A palm-size quadcopter needs a top cover that carries a 35 × 10 mm logo and comes off for access to the battery plug. From the craft's centre at floor level, nose toward −y, it meets the lower shell at z = 19.5, falling 15° ahead of y = −20.5, and at a nose rim leaning 24° forward from y = −27.9, z = 17.5; the shell is 23 mm wide at the waist, with flanks of 200 mm radius and a tail at y = 27.4; it clears four round-topped knuckles, 8.6 mm wide and 23.3 mm high, that run inboard and 24° toward the waist from (±16.3, ±17.9) to x = ±7.4, and an antenna wire at z = 28. It can hold on to a deck 0.8 mm thick, from z = 20.45, with inner edges at x = ±5.9 near y = ±13, must show two 3 × 2 mm lights just below (±7.7, −23.7, 23.9), and lets out air warmed by 0.9 W; yearly need, 200,000.

The logo area comes first, so every opening is kept out of the middle of the top. The light windows, 3.3 × 2.3 mm, sit on the side creases at the nose. Two 10 × 2 mm air gills sit where the top falls to the tail. About 42 mm stays clear between windows and gills.

Injection-moulded white ABS gives a good face for printing. The wall is 1.0 mm, about the thinnest that our moulds fill.

Four hooks, 1.4 × 2 mm, reach down to the deck's inner edges and catch by 0.35 mm. The lower flank of each groove slopes at 45°. It draws the canopy down onto the seam, and lets go when a fingernail lifts the tail. The grooves run out toward the knuckle notches, so that slides can form them from the sides. The notches clear the knuckles by 0.1 mm, and the front edge laps over the shell's nose rim.

CAD program (FreeCAD, mm):

```python
"""Canopy."""

import FreeCAD as App
import Part
from FreeCAD import Vector
from math import atan2, cos, degrees, hypot, radians, sin, sqrt, tan

WALL, SKIN = 1.0, 0.95  # of canopy and arms, and of the lower shell: the thinnest ABS walls that the moulds fill
DRAFT = 0.6
PLAY = 0.1
ROTOR_X, ROTOR_Y, HEIGHT = 30, 24, 30
ARM, ARM_ANGLE = 15, 24
HINGE_X = ROTOR_X - ARM * cos(radians(ARM_ANGLE))
HINGE_Y = ROTOR_Y - ARM * sin(radians(ARM_ANGLE))
CORNERS = {"front left": (1, -1), "front right": (-1, -1), "rear left": (1, 1), "rear right": (-1, 1)}
BELLY_Z = 7.8
SEAM_Z = 19.5
WAIST, WAIST_Y, FLANK_R, FLANK_LEAN = 11.5, -0.5, 200, 5
SEAM_KNEE_Y, SEAM_FALL = -20.5, 15
CHIN_Y, NOSE_LEAN, NOSE_WALL, NOSE_LIP = -23.6, 24, 1.0, 0.5
TAIL_Y = 27.4
TAIL_R = 2
FLOOR_Z = BELLY_Z + SKIN
CANOPY = [(-31, 6.7, 18.7, 1.4, 19.4), (-23, 8.4, 24.1, 1.4, 25.4), (-13, 9.2, 27.1, 1.4, 28.8), (-3, 9.4, 28.1, 1.4, 30),
          (7, 9.2, 27.9, 1.4, 29.7), (17, 8.5, 26.3, 1.8, 27.6), (29, 7.4, 22.4, 3, 23.2)]
CANOPY_TAIL_LEAN, CANOPY_LAP = 8, 0.6
GILL, GILL_PITCH, GILL_Y = (10, 2), 3.4, 22.7  # two air outlets where the top falls away to the tail
EYE_AT, EYE, EYE_TURN = (7.7, -23.7, 23.9), (3.3, 2.3), 50
HOOK_X, HOOK_Y, HOOK, HOOK_TIP_Z, HOOK_BARB = 5.9, 13, (1.4, 2), 19.5, 0.35
LUG_R, LUG_LOW, LUG_TOP, LUG_LENGTH, LUG_END_X = 4.3, 15, 23.3, 18, 7.4
LUG_TOP_R = 2.5
DECK_T = 0.8
ARM_TOP = 20.4
END_PLAY = 0.05
DECK_Z = ARM_TOP + END_PLAY
LENS_Z = 13.1
CELL = (17, 27, 7)
PAD = (12, 3, 1.5)
PAD_SQUEEZE = 0.5
BOARD_Z = FLOOR_Z + CELL[2] + PAD[2] - PAD_SQUEEZE


def polar(r, angle):
    return r * cos(radians(angle)), r * sin(radians(angle))


def beyond(point, normal):
    """The space on the side of a plane that its normal points to."""
    space = Part.makeBox(200, 200, 200, Vector(-100, -100, 0))
    space.Placement = App.Placement(point, App.Rotation(Vector(0, 0, 1), normal))
    return space


def prism(points, direction):
    return Part.Face(Part.makePolygon(points + points[:1])).extrude(direction)


def hinge(corner):
    """The frame of an open arm: origin under its pivot, x along the arm."""
    sx, sy = CORNERS[corner]
    return App.Placement(Vector(sx * HINGE_X, sy * HINGE_Y, 0),
                         App.Rotation(Vector(0, 0, 1), 90 - sx * (90 - sy * ARM_ANGLE)))


def four(shape):
    """A feature of the front left corner, and its mirror images at the other three."""
    pair = [shape, shape.mirror(Vector(0, 0, 0), Vector(1, 0, 0))]
    return pair + [s.mirror(Vector(0, 0, 0), Vector(0, 1, 0)) for s in pair]


def seam_z(y):
    return SEAM_Z - max(SEAM_KNEE_Y - y, 0) * tan(radians(SEAM_FALL))


def flank_x(y, z):
    return WAIST - FLANK_R + sqrt((FLANK_R - (SEAM_Z - z) * tan(radians(FLANK_LEAN))) ** 2 - (y - WAIST_Y) ** 2)


def nose(inset):
    """The space in front of the nose."""
    normal = Vector(0, -cos(radians(NOSE_LEAN)), -sin(radians(NOSE_LEAN)))
    origin = Vector(0, CHIN_Y - (LENS_Z - BELLY_Z) * tan(radians(NOSE_LEAN)), LENS_Z)
    return beyond(origin - normal * inset, normal)


def tail(lean, inset):
    """The space behind the tail."""
    normal = Vector(0, *polar(1, lean))
    return beyond(Vector(0, TAIL_Y, SEAM_Z) - normal * inset, normal)


def below_seam():
    outline = [(-50, -10), (50, -10), (50, SEAM_Z), (SEAM_KNEE_Y, SEAM_Z), (-50, seam_z(-50))]
    return prism([Vector(-50, y, z) for y, z in outline], Vector(100, 0, 0))


def on_circle(centre, radius, toward):
    return centre + (toward - centre).normalize() * radius


def canopy_section(y, crease_x, crease_z, crease_r, crown_z, slope, inset):
    """A crowned top between two creases, and slightly full sides that run on past the seam."""
    rim, crease = Vector(flank_x(y, seam_z(y)), y, seam_z(y)), Vector(crease_x, y, crease_z)
    chord = crease - rim
    fullness = min(0.6 * degrees(atan2(-chord.x, chord.z)), 10)
    across = lambda p: Vector(-p.x, p.y, p.z)
    lean = atan2(chord.z, chord.x) - radians(fullness * (1 + 2.5 / chord.Length))
    foot = rim - Vector(cos(lean), 0, sin(lean)) * 2.5
    side = Part.Circle(foot, rim, crease)
    crown = Part.Circle(crease, Vector(0, y, crown_z), across(crease))

    # the inset outline
    depth = inset * (hypot(1, slope) + 0.02)
    side_c, side_r = side.Center, side.Radius - depth
    crown_c, crown_r = crown.Center, crown.Radius - depth
    foot_z = foot.z + depth
    foot = Vector(side_c.x + sqrt(side_r ** 2 - (foot_z - side_c.z) ** 2), y, foot_z)

    # the rounded crease touches side and crown from within
    r = crease_r - inset
    span = crown_c - side_c
    length = span.Length
    along = ((side_r - r) ** 2 - (crown_r - r) ** 2 + length ** 2) / (2 * length)
    off = sqrt((side_r - r) ** 2 - along ** 2)
    centre = side_c + span * (along / length) + Vector(-span.z, 0, span.x) * (off / length)
    low = on_circle(side_c, side_r, centre)
    high = on_circle(crown_c, crown_r, centre)
    side_mid = on_circle(side_c, side_r, (foot + low) * 0.5)
    crease_mid = on_circle(centre, r, (low + high) * 0.5)
    top = crown_c + Vector(0, 0, crown_r)

    return Part.Wire([
        Part.Arc(foot, side_mid, low).toShape(),
        Part.Arc(low, crease_mid, high).toShape(),
        Part.Arc(high, top, across(high)).toShape(),
        Part.Arc(across(high), across(crease_mid), across(low)).toShape(),
        Part.Arc(across(low), across(side_mid), across(foot)).toShape(),
        Part.LineSegment(across(foot), foot).toShape(),
    ])


def arch(inset):
    """The solid form of the canopy, carried on below the seam and past both ends."""
    slopes = [(b[4] - a[4]) / (b[0] - a[0]) for a, b in zip(CANOPY[:1] + CANOPY, CANOPY[1:] + CANOPY[-1:])]
    sections = [canopy_section(*row, slope, inset) for row, slope in zip(CANOPY, slopes)]
    return Part.makeLoft(sections, True, False, False, 8)


def dome(inset):
    """The same, closed by the rounded tail."""
    part = arch(inset).cut(tail(CANOPY_TAIL_LEAN, inset))
    end = max(part.Faces, key=lambda f: f.CenterOfMass.y)
    edges = sorted(end.Edges, key=lambda e: e.CenterOfMass.z)[1:]
    return part.makeFillet(TAIL_R - inset, edges)


def upper_lug(grow, low, end_x):
    """The rounded top of the front left knuckle, from the height low up."""
    r = LUG_R + grow
    lug = Part.makeBox(LUG_LENGTH, 2 * r, LUG_TOP + grow - low, Vector(-LUG_LENGTH, -r, low))
    edges = [e for e in lug.Edges if abs(e.Length - LUG_LENGTH) < 1e-6 and e.CenterOfMass.z > low + 1]
    lug = lug.makeFillet(LUG_TOP_R + grow, edges)
    lug.Placement = hinge("front left")
    return lug.common(beyond(Vector(end_x, 0, 0), Vector(1, 0, 0)))


def hook_groove():
    """The groove in the front left hook that takes the deck's edge. It runs out through the knuckle's notch.

    Its lower flank slopes at 45 degrees: it draws the canopy down, and lets go when a fingernail lifts the tail.
    """
    x, top, ramp = HOOK_X - PLAY / 2, DECK_Z + DECK_T + 2 * PLAY, HOOK_BARB + PLAY
    half = HOOK[1] / 2 + 1.5 * PLAY
    outline = [(x, DECK_Z + PLAY / 2), (HOOK_X + ramp, DECK_Z - ramp), (3 * WAIST, DECK_Z - ramp), (3 * WAIST, top), (x, top)]
    return prism([Vector(px, -HOOK_Y - half, pz) for px, pz in outline], Vector(0, 2 * half, 0))


def knuckle_notch():
    return upper_lug(PLAY, LUG_LOW, LUG_END_X - PLAY)


def hook_outline(z, grow):
    x, y = face - HOOK[0] / 2, -HOOK_Y
    dx, dy = HOOK[0] / 2 + grow, HOOK[1] / 2 + grow
    return Part.makePolygon([Vector(x + sx * dx, y + sy * dy, z)
                             for sx, sy in ((-1, -1), (1, -1), (1, 1), (-1, 1), (-1, -1))])


def gill(y):
    x, r = (GILL[0] - GILL[1]) / 2, GILL[1] / 2
    a, b = Vector(-x, y - r, BOARD_Z), Vector(x, y - r, BOARD_Z)
    c, d = Vector(x, y + r, BOARD_Z), Vector(-x, y + r, BOARD_Z)
    outline = Part.Wire([
        Part.LineSegment(a, b).toShape(),
        Part.Arc(b, Vector(x + r, y, BOARD_Z), c).toShape(),
        Part.LineSegment(c, d).toShape(),
        Part.Arc(d, Vector(-x - r, y, BOARD_Z), a).toShape(),
    ])
    return Part.Face(outline).extrude(Vector(0, 0, HEIGHT - BOARD_Z))


def eye(s):
    height = HEIGHT - BOARD_Z
    window = Part.makeBox(EYE[0], EYE[1], height, Vector(-EYE[0] / 2, -EYE[1] / 2, BOARD_Z))
    window = window.makeFillet(0.2, [e for e in window.Edges if abs(e.Length - height) < 1e-6])
    window.Placement = App.Placement(Vector(s * EYE_AT[0], EYE_AT[1], 0),
                                     App.Rotation(Vector(0, 0, 1), s * EYE_TURN))
    return window


face = HOOK_X + HOOK_BARB
rebate = arch(CANOPY_LAP).common(nose(NOSE_WALL + PLAY / 2))  # laps over the nose's rim

hook = Part.makeLoft([hook_outline(HOOK_TIP_Z, 0),
                      hook_outline(HEIGHT, (HEIGHT - HOOK_TIP_Z) * tan(radians(DRAFT)))], True, True)
tip = [(HOOK_X - PLAY, HOOK_TIP_Z), (face + PLAY, HOOK_TIP_Z), (face + PLAY, DECK_Z - HOOK_BARB)]
hook = hook.cut(prism([Vector(x, -HOOK_Y - HOOK[1], z) for x, z in tip], Vector(0, 2 * HOOK[1], 0)))
hook = hook.cut(hook_groove())
hook_limit = arch(WALL / 3)
hooks = [h.common(hook_limit) for h in four(hook)]

part = dome(0).cut(dome(WALL))
part = part.cut(below_seam())
part = part.cut(nose(NOSE_LIP + PLAY / 2))
for tool in [rebate, *four(knuckle_notch())]:
    part = part.cut(tool)
for h in hooks:
    part = part.fuse(h)

# light windows and air outlets
for tool in [eye(1), eye(-1), gill(GILL_Y - GILL_PITCH / 2), gill(GILL_Y + GILL_PITCH / 2)]:
    part = part.cut(tool)

result = part
Part.show(result)
```
